- Purpose: hold one corner of a thin chip cover to the inner face of a gantry upright.
- The cover is a flat sheet, 1.5 thick and about 0.25 kg, square to the upright. Its end stops just short of the upright's face.
- The upright is 15 thick and can take a screw from outside, its head sunk.
- The cover must come off from the front without loosening anything else. It can't be lifted straight off forward: it runs through the Z head, between the X carriage and the Z slide, and is slid in endways before the right upright is fitted.
- Behind the cover, a 16 mm guide shaft runs into the upright; its surface comes within 15.5 of the cover's back.
- The same piece must serve all four corners, left and right, top and bottom.

At four to a machine, we need 3,200 a year, so it should be about as cheap as a part can be.

Two screws at right angles need only a small block. I saw 10 mm square bar of 6061-T6 into 20 mm lengths, then drill and tap it in a jig; no face needs milling.

An M5 thread takes the screw through the upright, and an M3 thread the cover's screw from the front. They cross in different directions, so they are set 6.5 mm apart along the block, which leaves 2.5 mm of metal between the threads. Both go right through, so the block can be turned over for any corner.

With its four screws out, the cover still has to leave the Z head. Run the head to the left end, spring the cover's right end 27 mm forward, past the upright's front edge, and draw the cover out to the right. The free 250 mm of sheet, 145 high and of 5052-H32, takes about 15 N for that and is stressed to 1.5 x 70,000 x 1.5 x 27 / 250² = 68 MPa, under half its yield strength, so it springs back flat.

The 10 mm depth leaves 5.5 mm to the guide shaft. The load is under 1 N a corner, so strength plays no part. The blocks are tumbled to break their edges and left uncoated.

CAD program (CadQuery, mm):

```python
"""Cover block."""

import cadquery as cq

COVER_BLOCK, COVER_BLOCK_L, COVER_BOLT_Z, COVER_SCREW_Z = 10, 20, 63.5, 57
COVER_BLOCK_STEP = (COVER_BOLT_Z - COVER_SCREW_Z) / 2

result = (
    cq.Workplane("XY")
    .box(COVER_BLOCK, COVER_BLOCK, COVER_BLOCK_L)
    # M5, through along X
    .faces(">X")
    .workplane(origin=(0, 0, 0))
    .pushPoints([(0, COVER_BLOCK_STEP)])
    .hole(5)
    # M3, through along Y
    .faces("<Y")
    .workplane(origin=(0, 0, 0))
    .pushPoints([(0, -COVER_BLOCK_STEP)])
    .hole(3)
)
```
